Between the pump and the cuff of an automatic blood-pressure unit, a small chamber has to smooth the pump's strokes, so that the pressure reading stays steady. It needs at least 12 ml and takes a brass nozzle at each end, with a plain seat 8 mm across and 6 mm long, both on one level line 19 mm above an aluminium floor that has two M3 threads, 19 mm to each side of that line. The pump can reach 400 mmHg (53 kPa), leaks would spoil the reading, the end faces may be 60 mm apart at most, and the pump's foot begins 26 mm to one side of the line; 40 are needed a year, in a dry housing.

Air-tightness picks the process. Printed resin is dense, while sintered nylon is slightly porous and would need sealing.

A bore 22 mm across and 38 mm long holds π × 11² × 38 = 14.4 ml. The body round it is 26 × 26 × 50 mm, so the wall is 2 mm at its thinnest. At 53 kPa the hoop stress is only 0.053 × 11 / 2 = 0.3 MPa, so that wall is chosen for printing and handling.

The end walls are 6 mm thick, as long as the nozzles' seats, and their 8.2 mm holes leave 0.1 mm of glue all round. Before the nozzles go in, these holes also let uncured resin drain out of the chamber.

A pedestal lifts the bore to the 19 mm line. The foot is 48 × 20 × 2.5 mm with two 3.4 mm holes, and ends 2 mm short of the pump's foot.

The part in build123d (millimetres):

```python
"""Air tank. A 14 ml chamber between two restrictors, which smooths the pump's strokes."""

from build123d import *

BOND = 0.1  # glue line
TANK = (26, 50, 26)
AIR_Z = 19
AIR_FEET = 38
CLEAR = {3: 3.4, 4: 4.5, 5: 5.5, 6: 6.6, 8: 9}
LOW = (Align.CENTER, Align.CENTER, Align.MIN)


def pair(centre, pitch):
    """Two holes side by side along x."""
    return [(centre[0] + s * pitch / 2, centre[1]) for s in (-1, 1)]


def forward(x, y, z):
    return Location((x, y, z), (90, 0, 0))


RESTRICTOR = (8, 6, 4.5, 10, 2.5, 1.5, 2)  # seat and its length, hose tail and its length, bore, orifice and its length


def holes(places, d):
    """Cuts round holes in the open sketch."""
    with Locations(*places):
        Circle(d / 2, mode=Mode.SUBTRACT)


with BuildPart() as tank:
    with Locations((0, 0, AIR_Z)):
        Box(*TANK)
    fillet(tank.edges().filter_by(Axis.Y), 6)
    with BuildSketch():
        RectangleRounded(AIR_FEET + 10, 20, 4)
        holes(pair((0, 0), AIR_FEET), CLEAR[3])
    extrude(amount=2.5)
    Box(TANK[0] / 2, 20, AIR_Z, align=LOW)  # pedestal
    with Locations(forward(0, 0, AIR_Z)):
        Cylinder(TANK[0] / 2 - 2, TANK[1] - 12, mode=Mode.SUBTRACT)
        Cylinder(RESTRICTOR[0] / 2 + BOND, TANK[1], mode=Mode.SUBTRACT)

result = tank.part
```
